A welding torch's mount is live at welding voltage and is screwed to an earthed robot flange. We need the insulator between the mount and the steel ring under its screw heads.

Count downward from the underside of the mount's flange. The mount continues down as a 62 mm cylinder. Four M5 screws on a 74 mm circle, 90° apart, pull up with 2 kN each. They pass through insulating bushes of 7 mm outside diameter. Their heads press on a steel ring, 65 mm bore, 83 mm outside and 3 mm thick, which lies against your part and must touch the mount nowhere, even if it sits off centre. A rubber hood closes round everything at 84.6 mm diameter.

The joint gets warm from welding, and must not creep and let the screws go slack. We use 1,000 a year.

The steady clamping load rules out soft plastics, which would creep. Phenolic laminate stays firm when warm and insulates well. The steel ring spreads the four screws' 8 kN over about 1,930 mm², so the laminate sees only 4.1 MPa.

The part is a flat ring, 2 mm thick and 84 mm across. It stands out half a millimetre beyond the steel ring and still fits in the hood.

The steel ring's bore is only 1.5 mm from the live cylinder, and could slide against it. So a thin collar, 62.2 mm inside and 64.8 mm outside, runs down between the two. It is 3 mm long, as deep as the steel is thick, and also centres the steel ring.

Four 7.1 mm holes take the bushes. The ring is turned from laminate tube, collar and rim in one go, and drilled in a jig.

The part in CadQuery (millimetres):

```python
"""Insulating ring. Z counts up from the robot flange's face; the underside of the mount's flange is at Z = -9."""

import math
import cadquery as cq


def polar(radius, angle, centre=(0, 0)):
    return (centre[0] + radius * math.cos(math.radians(angle)), centre[1] + radius * math.sin(math.radians(angle)))


def ring(count, circle, start=0, centre=(0, 0)):
    """Places on a bolt circle."""
    return [polar(circle / 2, start + 360 * k / count, centre) for k in range(count)]


FLANGE_SCREWS = ring(4, 74, 45)
INSULATION, SENSOR_FLANGE = 3, 6
LAMINATE, PRESSURE_RING, BUSH_HOLE = 2, (65, 83, 3), 7.1  # thickness; bore, outside, thickness

CAP_FACE = -INSULATION - SENSOR_FLANGE
SENSOR_D = 62
RING_SEAT = CAP_FACE - LAMINATE
RING_FACE = RING_SEAT - PRESSURE_RING[2]
INSULATING_RING = [(SENSOR_D + 0.2, RING_FACE), (PRESSURE_RING[0] - 0.2, RING_FACE), (PRESSURE_RING[0] - 0.2, RING_SEAT), (PRESSURE_RING[1] + 1, RING_SEAT),
                   (PRESSURE_RING[1] + 1, CAP_FACE), (SENSOR_D + 0.2, CAP_FACE)]  # its collar keeps the steel ring off the mount

bush_holes = (
    cq.Workplane("XY", origin=(0, 0, RING_SEAT))
    .pushPoints(FLANGE_SCREWS)
    .circle(BUSH_HOLE / 2)
    .extrude(LAMINATE)
)

insulator = (
    cq.Workplane("XZ")
    .polyline([(d / 2, z) for d, z in INSULATING_RING])
    .close()
    .revolve(360, (0, 0), (0, 1))
    .cut(bush_holes)
)

result = insulator
```
